This is the last and most heavily loaded wheel of a servo, turning its output shaft with up to 1.96 N m.

- Pinion: 10 teeth, module 0.5, 20°, profile shift +0.4, 10.65 mm away; reduction 3.2:1.
- Shaft: a six-sided seat 4 mm long above an 8.6 mm flange. It measures 7.13 mm across four of its flats and 6.53 mm across the other two. The wheel comes from above and must not work loose.
- Stop pin: a 2.5 mm spring pin, 6 mm long, 5.5 mm from the axis. It stands 3 mm above the wheel, square to one of the two closer flats, and takes 356 N sideways at the ends of travel.
- Room: 17.6 mm between the case walls, and 4.5 mm above the flange.
- Use: back and forth over half a turn, greased.
- Quantity: 50,000 a year.

Ten teeth times 3.2 gives 32. With a shift of −0.1 they suit the 10.65 mm centre distance and measure 16.9 mm over the tips, inside the 17.6 mm room.

The tooth force is 1.96 N m / 8.1 mm = 242 N. On a 4 mm face that is about 360 MPa at the root, always on the same half of the wheel. Stainless steel 420, hobbed and then hardened, carries it.

The socket is a hexagon of 7.1 mm with two flats at 6.5 mm, so it presses on by 0.03 mm and takes the shaft in only two positions, half a turn apart. A 7.6 mm countersink underneath leads it on.

The pin's hole lies beside a closer flat, where 1.0 mm of steel remains toward the socket and 0.57 mm toward the tooth roots. It is drilled 3 mm deep plus the drill's point and stays blind, so the pin cannot sink through. The socket is broached before hobbing, so the teeth run true to it.

The part in CadQuery (millimetres):

```python
"""Output wheel."""

import math
import cadquery as cq

BACKLASH = 0.01  # off each tooth; the play of the servo's whole gear train comes to 0.85 deg at the output shaft
PRESSURE_ANGLE = 20
MODULE = 0.5
TEETH = 32
SHIFT = -0.1
WIDTH = 4
BREAK = 0.1  # by which a countersink's cone runs on into its hole, for a clean cut
HEX_FLATS = 7.1
HEX_KEY_FLATS = 6.5
HEX_PILOT = 6.4
HEX_MOUTH = 7.6
STOP_R = 5.5
STOP_D = 2.5
STOP_SEAT_H = 3

TIP_D = MODULE * (TEETH + 2 + 2 * SHIFT)
ROOT_D = MODULE * (TEETH - 2.5 + 2 * SHIFT)
HALF_PITCH = 180 / TEETH


def polar(r, degrees):
    return r * math.cos(math.radians(degrees)), r * math.sin(math.radians(degrees))


def drill_point(d):
    """Length of a 140 degree drill's cone."""
    return d / 2 / math.tan(math.radians(70))


def half_tooth(r):
    """Half the angle of a tooth at radius r."""
    angle = math.radians(PRESSURE_ANGLE)
    there = math.acos(min(1, MODULE * TEETH / 2 * math.cos(angle) / r))
    thickness = math.pi / 2 + 2 * SHIFT * math.tan(angle) - BACKLASH / MODULE
    return math.degrees(thickness / TEETH + math.tan(angle) - angle - math.tan(there) + there)


def tooth_gap():
    """One gap between teeth, centred on +x."""
    root, past = ROOT_D / 2, TIP_D / 2 + MODULE / 10
    start = MODULE * TEETH / 2 * math.cos(math.radians(PRESSURE_ANGLE))
    radii = [start + (past - start) * k / 5 for k in range(6)]
    left = [polar(r, HALF_PITCH - half_tooth(r)) for r in radii]
    right = [(x, -y) for x, y in left]
    foot = polar(root, HALF_PITCH - half_tooth(start))
    return (
        cq.Workplane("XY")
        .moveTo(*foot)
        .lineTo(*left[0])
        .spline(left[1:], includeCurrent=True)
        .lineTo(past + MODULE / 10, 0)
        .lineTo(*right[-1])
        .spline(right[-2::-1], includeCurrent=True)
        .lineTo(foot[0], -foot[1])
        .threePointArc((root, 0), foot)
        .close()
        .extrude(WIDTH)
    )


def keyed_hexagon(turn=0):
    """Corners of the output wheel's seat, anticlockwise; the two closer flats face along x."""
    x, point = HEX_KEY_FLATS / 2, HEX_FLATS / math.sqrt(3)
    y = point - x / math.sqrt(3)
    corners = [(x, -y), (x, y), (0, point), (-x, y), (-x, -y), (0, -point)]
    return [polar(math.hypot(u, v), math.degrees(math.atan2(v, u)) + turn) for u, v in corners]


STOP_AT = polar(STOP_R, 180 - HALF_PITCH)
HEX_SOCKET = keyed_hexagon(turn=-HALF_PITCH)

gap = tooth_gap().val()
wheel = (
    cq.Workplane("XY")
    .circle(TIP_D / 2)
    .extrude(WIDTH)
    .polarArray(0, HALF_PITCH, 360, TEETH)
    .eachpoint(lambda loc: gap.moved(loc), True, combine="cut")
)
socket = cq.Workplane("XY").polyline(HEX_SOCKET).close().extrude(WIDTH)

lead_in = (HEX_MOUTH - HEX_PILOT) / 2 + BREAK
countersink = (
    cq.Workplane("XZ")
    .polyline([(0, 0), (HEX_MOUTH / 2, 0), (HEX_MOUTH / 2 - lead_in, lead_in), (0, lead_in)])
    .close()
    .revolve(360, (0, 0, 0), (0, 1, 0))
)

# Drilled seat of the stop pin
cone = WIDTH - STOP_SEAT_H
stop_seat = (
    cq.Workplane("XZ")
    .moveTo(0, WIDTH)
    .lineTo(STOP_D / 2, WIDTH)
    .lineTo(STOP_D / 2, cone)
    .lineTo(0, cone - drill_point(STOP_D))
    .close()
    .revolve(360, (0, 0, 0), (0, 1, 0))
    .translate((*STOP_AT, 0))
)

result = wheel.cut(socket).cut(countersink).cut(stop_seat)
```
